- Clamps the swivel of a bench vise by hand. Two per vise: 16,000 a year.
- Datum: the spot face it seats on, 17.5 mm across, with an 11 mm clearance hole below.
- It pulls up a ring tapped M10 right through, from 21 to 36.5 mm below the seat. The bench top is 39.5 mm below.
- It is turned by a 7 mm round bar that slides through it crosswise and has ends 9.5 mm wide. The casting round the seat stands 1.5 mm higher than the seat, and fingers must get hold of the bar.
- A wall stands 17 mm from the screw's axis on one side.
- Torque: 4 N m by thumb, 7.5 N m if the bar is tapped. That is up to 3.7 kN of pull.
- Indoor workshop, handled with oily fingers.

The pull is modest: 3.7 kN on the 58 mm² stress area of an M10 thread is 64 MPa. Soft cold-heading steel, C10C, is enough and suits the quantity. Shank and head are formed from wire, the thread is rolled, and the cross hole is drilled before zinc plating.

The head is tall, 23.5 mm, so that the bar passes 12.5 mm above the seat. That leaves about 7 mm under the bar for a finger. At 16.5 mm across, the head fits its spot face and keeps 4 mm of steel on each side of the 8 mm cross hole.

The shank is 36 mm long. It fills 15 mm of the ring's thread, ends just inside the ring's back and stays 3.5 mm off the bench. The tip has a 1 mm chamfer to find the thread, and a small radius runs under the head.

The model, in FreeCAD:

```python
"""Lock screw."""

import math

import FreeCAD as App
import Part
from FreeCAD import Vector

LOCK_HEAD_D = 16.5
LOCK_HEAD_H = 23.5
M10 = 10
LOCK_L = 36
BAR_HOLE = 8
BAR_Z = 12.5

r, head = M10 / 2, LOCK_HEAD_D / 2

# inset of a quarter arc's midpoint from its corner, per unit radius
k = 1 - math.sqrt(0.5)

# half section (r, z), turned about z
neck = Part.Arc(
    Vector(r, 0, -0.4),
    Vector(r + 0.4 * k, 0, -0.4 * k),
    Vector(r + 0.4, 0, 0),
)
rim = Part.Arc(
    Vector(head - 0.6, 0, 0),
    Vector(head - 0.6 * k, 0, 0.6 * k),
    Vector(head, 0, 0.6),
)
shank_side = Part.makePolygon([
    Vector(0, 0, -LOCK_L),
    Vector(r - 1, 0, -LOCK_L),
    Vector(r, 0, 1 - LOCK_L),
    Vector(r, 0, -0.4),
])
underside = Part.makeLine(Vector(r + 0.4, 0, 0), Vector(head - 0.6, 0, 0))
head_side = Part.makePolygon([
    Vector(head, 0, 0.6),
    Vector(head, 0, LOCK_HEAD_H - 1),
    Vector(head - 1, 0, LOCK_HEAD_H),
    Vector(0, 0, LOCK_HEAD_H),
    Vector(0, 0, -LOCK_L),
])
section = Part.Wire(
    shank_side.Edges
    + [neck.toShape(), underside, rim.toShape()]
    + head_side.Edges
)
screw = Part.Face(section).revolve(Vector(0, 0, 0), Vector(0, 0, 1), 360)

# cross hole for the bar
bar_hole = Part.makeCylinder(
    BAR_HOLE / 2, 2 * LOCK_HEAD_D, Vector(0, -LOCK_HEAD_D, BAR_Z), Vector(0, 1, 0)
)

result = screw.cut(bar_hole)
Part.show(result)
```
